The back of a control cabinet, 400 mm wide and 855 high, needs a removable cover that carries its connections. From the middle of the lower edge, with x to the left seen from outside, 30 mm cabinet flanges offer M5 nuts at x ±182, heights 60, 310, 560 and 810. The cover holds a fan (125 square body, M4 screws 148 square) at (0, 700); a mains inlet (44 round, M4 screws 52 square) at (−120, 250); an air regulator at (100, 230) and valve at (120, 450), each on two level M4 screws 44 apart; the regulator's ports, 14 and 8 across, 25 above and below its middle; six M16 sockets at x −109 and −145, heights 520, 552 and 584; an M12 sensor at (−109, 616); and an M5 earth stud at (−120, 380). Fitters handle it; the tumbler takes 300 mm. Yearly: 100.

With flanges already behind both long edges, the cover can stay flat. I cut it from 2 mm DC01 sheet, 400 x 855 mm, with no bends. All openings come from the same laser program, so their positions agree, and a changed device costs no tooling.

Openings are a little larger than what goes in them: 126 mm for the fan, 45 for the inlet, 16.3 for the sockets and 12.3 for the sensor. This leaves room for the powder coat. The eight fixing holes are 6 mm for M5 screws, so that the panel finds all its nuts over 750 mm of height.

The panel comes off by hand whenever the devices on it need attention. Its edges are therefore broken on both faces. It is too long for the tumbler, so this is a separate chamfer pass. The earth point is masked from the coat, because paint there would break the contact.

The part in CadQuery (millimetres):

```python
"""Back panel. The outer face lies on z = 0; x and y are the cabinet's x and height."""

import cadquery as cq

CLEARANCE = {3: 3.4, 4: 4.5, 5: 5.5, 6: 6.6, 8: 9, 10: 11, 12: 13.5, 16: 18}
SENSOR_M = 12
CABINET_W = 400
CABINET_H = 855
SHEET_T = 2
BACK_SCREW_IN = 18
BACK_SCREW_Z = (60, 310, 560, 810)
LINE_X, GUARD_X, LINE_Z, CARTON_SENSOR_Z, LINE_M = -109, -145, (520, 552, 584), 616, 16  # in the back panel
LINE_SOCKETS = [(piece, (x, z)) for x, column in ((LINE_X, ("Line socket", "Network socket", "Safety socket")), (GUARD_X, ("Zone socket", "Zone socket", "Reset socket")))
                for piece, z in zip(column, LINE_Z)]
FILTER_CUT = 125
FILTER_HOLES = 148
FAN_AT = (0, 700)
INLET_AT, INLET_CUT, INLET_HOLES = (-120, 250), 44, 52
REGULATOR_AT = (100, 230)
VALVE_AT = (120, 450)
AIR_HOLES = 44
AIR_PORTS = ((0, 25, 15), (0, -25, 9))
BACK_EARTH = (-120, 380)
EARTH_M = 5


def corners_of(width, height, middle=(0, 0)):
    return [(middle[0] + x * width / 2, middle[1] + y * height / 2) for x in (-1, 1) for y in (-1, 1)]


BACK_SCREWS = [(x * (CABINET_W / 2 - BACK_SCREW_IN), z) for x in (-1, 1) for z in BACK_SCREW_Z]


def pair_at(middle, distance):
    return [(middle[0] + x * distance / 2, middle[1]) for x in (-1, 1)]


filter_cut = (
    cq.Workplane("XY", origin=(*FAN_AT, 0))
    .box(FILTER_CUT + 1, FILTER_CUT + 1, SHEET_T, centered=(True, True, False))
    .edges("|Z").fillet(2)
)

panel = (
    cq.Workplane("XY")
    .box(CABINET_W, CABINET_H, SHEET_T, centered=(True, False, False))
    .edges("|Z").fillet(2)
    .cut(filter_cut)
    .faces(">Z").workplane(origin=(0, 0, 0))
    .pushPoints(BACK_SCREWS).hole(CLEARANCE[5] + 0.5)
    .pushPoints([BACK_EARTH]).hole(EARTH_M)
    .pushPoints(corners_of(FILTER_HOLES, FILTER_HOLES, FAN_AT)).hole(CLEARANCE[4])
    .pushPoints([at for _, at in LINE_SOCKETS]).hole(LINE_M + 0.3)
    .pushPoints([(LINE_X, CARTON_SENSOR_Z)]).hole(SENSOR_M + 0.3)
    .pushPoints([INLET_AT]).hole(INLET_CUT + 1)
    .pushPoints(corners_of(INLET_HOLES, INLET_HOLES, INLET_AT) + pair_at(REGULATOR_AT, AIR_HOLES) + pair_at(VALVE_AT, AIR_HOLES))
    .hole(CLEARANCE[4])
)
for x, y, d in AIR_PORTS:
    panel = panel.pushPoints([(REGULATOR_AT[0] + x, REGULATOR_AT[1] + y)]).hole(d)

result = panel
```
